The lid of a drone's camera housing also hangs the 30 g camera under the belly. In mm: x to the tail, y right, z up from the ground.

- Housing: x −51.9 to 16.7, y ±17.5. Rim at z 43.4, behind x −10 at z 40.5. Posts for 1.7 screws at (−49, ±14.6) and (13.9, 0).
- Rubber dampers at (−36, ±21.3) and (20.9, 0): waist 5.6 across, z 43.4 to 44.7. Screws with 6.5 flanges pass up through them; if a damper tears, the camera must stay on.
- Belly at z 47, with a cable in between; a 3.4 stump at (0, 0) reaches down to z 41.1.
- Servo plate: tenons 4 × 1.7 at x −41 and −16, y 10.85.
- The head's left pivot, 6 across at x −41, z 31, lies in an open fork at y −10 to −11.2 and must not lift.
- Card (y −9) and plug (y 9) enter from behind, through notches in the rim 11.6 and 8.6 wide. The card's slot is z 38.75 to 40.05; the lid must close the notch above it.
- Warm air must escape above x −6 to 10.
- Landings at 5 g; 30,000 yearly.

One ABS moulding closes the housing, carries the camera and keeps two inner parts in place.

The top is 1.3 mm thick, which is the height of the dampers' waists. Three ears reach out to the dampers. Their 5.6 mm holes are smaller than the 6.5 mm screw flanges, so the camera stays on without its rubber. At 5 g the camera weighs 1.5 N, about 0.5 N an ear.

- Behind the step a skirt comes down to z 41, 0.5 mm above the housing's rim, with a notch at the rear for card, plug and damper.
- A tongue reaches down to z 40.05, the top of the card's slot, and closes the rim's notch above it.
- A prong reaches down to z 34.1, 0.1 mm above the left pivot, and closes its fork.
- Two slots take the servo plate's tenons.
- The 5.4 mm hole round the stump leaves 1 mm of sway, then stops the camera.
- Eight slots, each 9 × 1.4 mm, let warm air out.

CAD program (build123d, mm):

```python
"""Camera lid."""

import math
from build123d import *

TILT_X = -41
TILT_Z = 31
DRAFT = 1
SMALL_CLEAR = 1.9
CASE_FRONT, CASE_REAR, CASE_HALF, CASE_WALL, CASE_TOP = -51.9, 16.7, 17.5, 1.3, 44.7
CASE_RIM, CASE_REAR_RIM, CASE_STEP_X, CASE_GAP = 43.4, 40.5, -10, 0.5
VENT_WIDE = 1.4
BALL_FLAT = 9.7
TRUNNION = 6
CHEEK_Y = BALL_FLAT + 0.3
DAMPERS = [(-36, -21.3), (-36, 21.3), (20.9, 0)]
DAMPER_WAIST = 5.6
EAR_R = 4.3
LID_SCREWS = [(-49, -14.6), (-49, 14.6), (13.9, 0)]
SPRUE_PEG = 3.4
AIR_SLOTS = (-4, 0, 4, 8)  # x of the slots that let warm air out
PLATE_THICK = 1.7
TENONS = (TILT_X, -16)
TENON = 4
LOOM_Y = 9
CARD_Y, CARD_Z, CARD_SLOT = -9, 38.75, (11.6, 1.3)  # for a microSD card, 11 x 1 in section


def rib(x, y, z, long, wide, to, draft=DRAFT):
    """A drafted block: long by wide at z, and growing from there to the height 'to'."""
    grow = 2 * abs(to - z) * math.tan(math.radians(draft))
    ends = [Wire.make_rect(long + g, wide + g, Plane((x, y, h))) for h, g in ((z, 0), (to, grow))]
    return Solid.make_loft(ends, ruled=True)


def stepped(x, low, to, reach):
    """The space between the camera's stepped seam and the height 'to'."""
    with BuildPart() as space:
        with BuildSketch(Plane.XZ):
            Polygon((CASE_FRONT - reach, CASE_RIM), (x - 1.5, CASE_RIM), (x, low), (CASE_REAR + reach, low), (CASE_REAR + reach, to), (CASE_FRONT - reach, to), align=None)
        extrude(amount=CASE_HALF + reach, both=True)
    return space.part


def below_skirt(reach=5):
    return stepped(CASE_STEP_X + CASE_GAP, CASE_REAR_RIM + CASE_GAP, CASE_REAR_RIM - reach, reach)


def skirt_notch():
    """Where the lid's skirt leaves room for the card, the rear damper and the loom's plug."""
    left, right = CARD_Y - CARD_SLOT[0] / 2, LOOM_Y + 4.3
    return rib(CASE_REAR + 4, (left + right) / 2, CASE_RIM, 12, right - left, CASE_REAR_RIM - 1)


PLATE_Y = CHEEK_Y + PLATE_THICK / 2

middle, long, skirt = (CASE_FRONT + CASE_REAR) / 2 - 0.05, CASE_REAR - CASE_FRONT + 0.2, CASE_REAR_RIM + CASE_GAP
with BuildPart() as lid:
    with BuildSketch(Plane.XY.offset(skirt)):
        with Locations((middle, 0)):
            RectangleRounded(long, 2 * CASE_HALF, 2.2)
    extrude(amount=CASE_TOP - skirt, taper=2)
    fillet(edges().group_by(Axis.Z)[-1], 1.1)
    with BuildSketch(Plane.XY.offset(skirt)):
        with Locations((middle, 0)):
            RectangleRounded(long - 2 * CASE_WALL, 2 * (CASE_HALF - CASE_WALL), 0.9)
    extrude(amount=CASE_RIM - skirt, taper=2, mode=Mode.SUBTRACT)
    add([below_skirt(), skirt_notch()], mode=Mode.SUBTRACT)
    with BuildSketch(Plane.XY.offset(CASE_RIM)):  # ears for the dampers
        with Locations(*map(Location, DAMPERS, (90, -90, 180))):
            Circle(EAR_R)
            Rectangle(EAR_R + 2, 2 * EAR_R, align=(Align.MIN, Align.CENTER))
    extrude(amount=CASE_WALL)
    # a prong that closes the left trunnion's fork, and a tongue that guides the card to its holder
    add(rib(TILT_X, -CHEEK_Y - 0.8, TILT_Z + TRUNNION / 2 + 0.1, TRUNNION - 0.1, 1.1, CASE_RIM, 0.5))
    add(rib(CASE_REAR - 0.8, CARD_Y, CARD_Z + CARD_SLOT[1], 1.2, CARD_SLOT[0] - 0.4, CASE_RIM, 0.5))
    with BuildSketch(Plane.XY.offset(CASE_RIM)):
        with Locations(*DAMPERS):
            Circle(DAMPER_WAIST / 2)
        with Locations(*LID_SCREWS):
            Circle(SMALL_CLEAR / 2)
        Circle(SPRUE_PEG / 2 + 1)
        with Locations(*[(x, PLATE_Y) for x in TENONS]):
            Rectangle(TENON + 0.2, PLATE_THICK + 0.1)
        with Locations(*[(x, side * 9.5) for x in AIR_SLOTS for side in (-1, 1)]):
            SlotOverall(9, VENT_WIDE, rotation=90)
    extrude(amount=CASE_WALL, mode=Mode.SUBTRACT)

result = lid.part
```
